A drone's controller board floats on four silicone grommets under the frame, and a spacer has to fill the room between each grommet and the frame. The frame has a 90° countersink, 5.2 mm wide at its mouth, round a 2.6 mm hole. The grommet is 4.5 mm across, with its end chamfered by 0.55 mm, and that end must rest 3 mm below the frame. An M2 screw runs through everything, but it mustn't be what centres the stack. The spacer bears only the squeeze of the grommet and a share of the 8 g board. The stack is put together upside down, piece on piece, and 80 spacers a year are needed.

Both ends have to locate themselves, because the stack is built up loose before any screw goes in.

One end has a 0.8 mm chamfer that forms a 90° nose. It sits 0.4 mm deep in the frame's countersink, so the frame centres the sleeve. Smooth cones would let it in 0.5 mm, but printed ones meet on the edges of their layers, for which 0.1 mm is left. If it does go in fully, the grommet's end lies 0.1 mm higher, and its squeeze makes up for that. The other end has a cup 0.4 mm deep, whose 45° wall matches the grommet's chamfer and keeps it from creeping sideways. From nose to cup floor it measures 3.4 mm, which puts the grommet's end 3 mm below the frame.

The bore is 2.6 mm, like the frame's hole, so the screw passes without touching. With an outside diameter of 5.8 mm, the sleeve is simple to print solid in PETG, standing with its cup upward.

The model, in CadQuery:

```python
"""High board sleeve, upside down as it is printed and put in; origin in the end of its nose, 0.4 mm inside the frame."""

import cadquery as cq

M2_COARSE = 2.6  # ISO 273 coarse, like the frame's hole, so that the screw doesn't centre the sleeve
GROMMET_D = 4.5
GROMMET_EDGE = 0.55
SLEEVE_D = 5.8
HIGH_SLEEVE = 3
SLEEVE_CUP, SLEEVE_SEAT, SLEEVE_NOSE = 0.4, 0.4, 0.8  # a cup centres the grommet; the high sleeve's 90 degree nose sits in a countersink


def board_sleeve(length, bore):
    """Spacer with a cup for the grommet's end; the length runs to the cup's floor."""
    floor_r = GROMMET_D / 2 - GROMMET_EDGE
    return (
        cq.Workplane("XZ")
        .polyline([
            (bore / 2, 0),
            (SLEEVE_D / 2, 0),
            (SLEEVE_D / 2, length + SLEEVE_CUP),
            (floor_r + SLEEVE_CUP, length + SLEEVE_CUP),
            (floor_r, length),
            (bore / 2, length),
        ])
        .close()
        .revolve(360, (0, 0, 0), (0, 1, 0))
    )


result = (
    board_sleeve(HIGH_SLEEVE + SLEEVE_SEAT, M2_COARSE)  # the frame centres it, so it takes the frame's hole
    .faces("<Z")
    .edges(cq.selectors.RadiusNthSelector(-1))
    .chamfer(SLEEVE_NOSE)
)
```
